This is the cross member of a pendulum front axle for an indoor robot; 60 are needed a year. It rocks about a lengthwise pivot in a steel boss of 45 mm outside diameter. All heights count from that pivot's axis. At 142 mm to each side it holds a castor's foot plate, 67 mm wide, 12 mm thick, with its underside 50 mm down; the foot butts against the beam's front. The top of the chassis's 5 mm floor plate lies 45 mm down, with a slot 77 mm wide for each foot. After 2° of rocking the beam itself must stop against that plate. At worst one castor carries the whole 106 kg of the front, with its wheel touching the floor up to 73 mm ahead of the beam's front face.

Twisting decides the thickness, because the castors stand ahead of the beam. For a 12 mm plate the lever to its middle is 79 mm, so one castor puts in 1,040 N × 0.079 m = 82 N m. Just inside the foot the beam is 45 mm deep, and the shear stress is 82,000 / (0.28 × 45 × 12²) = 45 MPa. That is safe in S235.

The profile is laser-cut, so its shape does several jobs at no extra step. Two legs, as wide as the feet, dip 12 mm through the floor slots and give each foot a full-height weld. Between them the underside runs 7 mm above the floor plate. The ends reach 200 mm out, and 7 / 200 is 2°, so they are the stops.

The beam rises from 20 mm at its ends to 70 mm in the middle, where the 45.2 mm hole leaves 9.4 mm above the boss and 15.4 mm below. The welded boss closes that hole again.

CAD program (FreeCAD, mm):

```python
"""Axle beam, drawn flat: x runs across the robot, and y is the height above the floor, with the pivot's axis at y = 150."""

import math

import FreeCAD as App
import Part
from FreeCAD import Vector

CASTOR_H = 100
CASTOR_PLATE = (77, 67)
FRONT_CASTOR = (-315, 142)
CHASSIS_T = 5
FLOOR_Z = CASTOR_H + CHASSIS_T
BEAM_T = 12
BEAM_HALF = 200
BEAM_END_H = 20
BEAM_Z = 150
BEAM_CROWN = 32
BEAM_RISE = 7
BEAM_BOSS_D = 45


def rounded_outline(points, radii):
    """A polygon with a radius of its own at each corner."""
    corners = [Vector(x, y, 0) for x, y in points]
    starts, ends, arcs = [], [], []
    for i, (corner, radius) in enumerate(zip(corners, radii)):
        if not radius:
            starts.append(corner)
            ends.append(corner)
            arcs.append(None)
            continue
        back = (corners[i - 1] - corner).normalize()
        ahead = (corners[(i + 1) % len(corners)] - corner).normalize()
        half_angle = back.getAngle(ahead) / 2
        reach = radius / math.tan(half_angle)
        start, end = corner + back * reach, corner + ahead * reach
        middle = corner + (back + ahead).normalize() * (radius / math.sin(half_angle) - radius)
        starts.append(start)
        ends.append(end)
        arcs.append(Part.Arc(start, middle, end).toShape())
    edges = []
    for i, arc in enumerate(arcs):
        edges.append(Part.LineSegment(ends[i - 1], starts[i]).toShape())
        if arc:
            edges.append(arc)
    return Part.Face(Part.Wire(edges))


BEAM_FOOT_Y = [FRONT_CASTOR[1] + k * CASTOR_PLATE[1] / 2 for k in (-1, 1)]


def axle_beam_outline():
    """A leg dips through the chassis plate to each castor's foot; the ends beyond them are the stops."""
    (inner, outer), under = BEAM_FOOT_Y, FLOOR_Z + BEAM_RISE
    half = [(inner, under), (inner, CASTOR_H), (outer, CASTOR_H), (outer, under), (BEAM_HALF, under), (BEAM_HALF, under + BEAM_END_H), (BEAM_CROWN / 2, BEAM_Z + BEAM_CROWN)]
    radii = (3, 0, 0, 3, 2, 6, 30)
    outline = rounded_outline(half + [(-y, z) for y, z in half[::-1]], radii + radii[::-1])
    boss = Part.Circle(Vector(0, BEAM_Z, 0), Vector(0, 0, 1), BEAM_BOSS_D / 2 + 0.1)
    return outline.cut(Part.Face(Part.Wire(boss.toShape()))).Faces[0]


outline = axle_beam_outline()
thickness = BEAM_T

result = outline.extrude(Vector(0, 0, thickness))
Part.show(result)
```
